Two screw-on antennas stand behind the tail of a quadcopter, carried from the underside of its roof plate. Datum: that underside; y aft from the aircraft's centre.
- Control whip: socket face at y = 140, 8 mm below the datum, leaning back 37.5 degrees from upright.
- Video antenna: socket face at y = 150, 14 mm below, leaning back 51 degrees. Its end is 56 mm from that face.
- Both use SMA jacks with a 6.35 mm thread and an 8 mm hexagon behind a 3 mm wall. Jacks must not turn when antennas are screwed on.
- M3 screws go up through the part and the plate at (±16.5, 98.5) and (±16.5, 108).
- A cable slot, 10 x 5 mm, at (0, 100) stays open.
- A radio lies 12 mm below the plate, as far aft as y = 103.
- Worst load: a thumb pressing down with 45 N on the video antenna's end.
- Build rate: 600 a year.

The thumb press governs. The antenna's end lies at y = 193.5, far behind the screws, so the part is a cantilever. Two sockets at different angles would make a mould awkward; nylon printed from powder takes them as drawn.

A flange 4.5 mm thick lies under the plate on four screws. It is open in front between x = ±8.5, which leaves the cable slot free. Two ribs, 9 mm deep, run from the screws to the sockets and stay 3 mm above the radio. They run out at the front, where there is little bending.

The moment is greatest at the rear screws, y = 108: 45 N x 85.5 mm = 3.85 N m. Flange, less the screw holes, and ribs have about 160 mm3 there, so 24 MPa. Across the whip's socket, which hollows the web, 2.5 N m on about 115 mm3 makes 22 MPa. Printed nylon breaks at about 45 MPa, so it bears both for a short press.

A stepped web 17 mm wide carries the sockets. Each has a 6.75 mm hole through a 3 mm wall and an 8.4 mm hexagon pocket behind it, which keeps the jack from turning.

CAD program (build123d, mm):

```python
"""Antenna holder: a flange under the roof plate, two ribs and a stepped web with the two sockets. x and y are as in the brief; its datum, the plate's underside, is at z = 56."""

import math
from build123d import *

DECK_Z = 9
DECK_T = 3
ARM_T = 6
MID_T = 3
SHORT_POST = 35
ARM_Z = DECK_Z + DECK_T
MID_Z = ARM_Z + ARM_T
BAY_Z = MID_Z + MID_T
TOP_Z = BAY_Z + SHORT_POST
M3_FREE = 3.4
PRINT_PLAY = 0.4
PEDESTAL_X, PEDESTAL_YS, HOLDER_T = 16.5, (98.5, 108), 4.5
RIB_XS, RIB_H, RIB_END = (8.5, 12.8), 9, 130  # the antenna holder's two ribs
GPS_SLOT_AT, GPS_SLOT = (0, 100), (10, 5, 1.5)  # passes the satellite module's plug
SMA_D = 6.35
SMA_FLATS = 8
SMA_WALL = 3
WHIP = (140, 48, 37.5)  # y and z of the socket, lean from upright
STUB = (150, 42, 51)


def outline(corners):
    """A face from corners (x, y) or (x, y, radius)."""
    points, bends = [Vector(c[0], c[1]) for c in corners], []
    for k, corner in enumerate(corners):
        p, r = points[k], corner[2] if len(corner) > 2 else 0
        a, b = (points[k - 1] - p).normalized(), (points[(k + 1) % len(points)] - p).normalized()
        half = math.radians(a.get_angle(b)) / 2
        bends.append((p + a * (r / math.tan(half)), p + (a + b).normalized() * (r / math.sin(half) - r), p + b * (r / math.tan(half))) if r else (p, None, p))
    edges = []
    for before, (start, middle, end) in zip([bends[-1], *bends], bends):
        edges.append(Edge.make_line(before[2], start))
        if middle:
            edges.append(Edge.make_three_point_arc(start, middle, end))
    face = Face(Wire(edges))
    return face if face.normal_at().Z > 0 else -face


def both_sides(half):
    return [*half, *[(-x, *rest) for x, *rest in reversed(half)]]


def pairs(*points):
    return [(side * x, y) for x, y in points for side in (1, -1)]


def turned(x, y, angle):
    c, s = math.cos(math.radians(angle)), math.sin(math.radians(angle))
    return x * c - y * s, x * s + y * c


PEDESTAL_SCREWS = pairs(*[(PEDESTAL_X, y) for y in PEDESTAL_YS])


def socket_place(antenna):
    y, z, lean = antenna
    return Pos(0, y, z) * Rot(-lean, 0, 0)


def web(antenna, across, along):
    y, z = turned(across, along, -antenna[2])
    return antenna[0] + y, antenna[1] + z
crest = [web(WHIP, -7, 0), web(WHIP, 5.5, 0), web(STUB, -5.5, 0), web(STUB, 6.5, 0)]
keel = [web(STUB, 6.5, -SMA_WALL - 3.5), web(WHIP, 4, -SMA_WALL - 7), web(WHIP, -7, -SMA_WALL - 5)]
(inner, outer), front, low = RIB_XS, PEDESTAL_YS[0] - 4, TOP_Z - RIB_H
with BuildPart() as holder:
    with BuildSketch(Plane.XY.offset(TOP_Z)):
        add(outline(both_sides([(inner, GPS_SLOT_AT[1] + GPS_SLOT[1], 3), (inner, front), (20.5, front, 3), (20.5, PEDESTAL_YS[1] + 4, 3), (outer, 115, 3), (inner, 126)])))
        with Locations(*PEDESTAL_SCREWS):
            Circle(M3_FREE / 2, mode=Mode.SUBTRACT)
    extrude(amount=-HOLDER_T)
    with BuildSketch(Plane.XY.offset(TOP_Z)):
        for s in (1, -1):
            add(outline([(s * x, y) for x, y in ((inner, front), (outer, front), (outer, 116), (inner, RIB_END), (inner - 2, RIB_END), (inner - 2, 116), (inner, 108))]))
    extrude(amount=-RIB_H)
    with BuildSketch(Plane.YZ):
        add(outline([(front, low), (front + 9, low), (front, TOP_Z - HOLDER_T)]))
    extrude(amount=outer, both=True, mode=Mode.SUBTRACT)  # the ribs run out at the front
    with BuildSketch(Plane.YZ):
        add(outline([(118, TOP_Z), (RIB_END, TOP_Z), *crest, *keel, (124, low), (118, TOP_Z - HOLDER_T)]))
    extrude(amount=inner, both=True)
    for antenna in (WHIP, STUB):
        with Locations(socket_place(antenna)):
            Cylinder((SMA_D + PRINT_PLAY) / 2, 2 * SMA_WALL + 2, mode=Mode.SUBTRACT)
        with BuildSketch(Plane(socket_place(antenna)).offset(-SMA_WALL)):
            RegularPolygon((SMA_FLATS + PRINT_PLAY) / 2, 6, major_radius=False)  # keeps the jack from turning
        extrude(amount=-14, mode=Mode.SUBTRACT)

result = holder.part
```
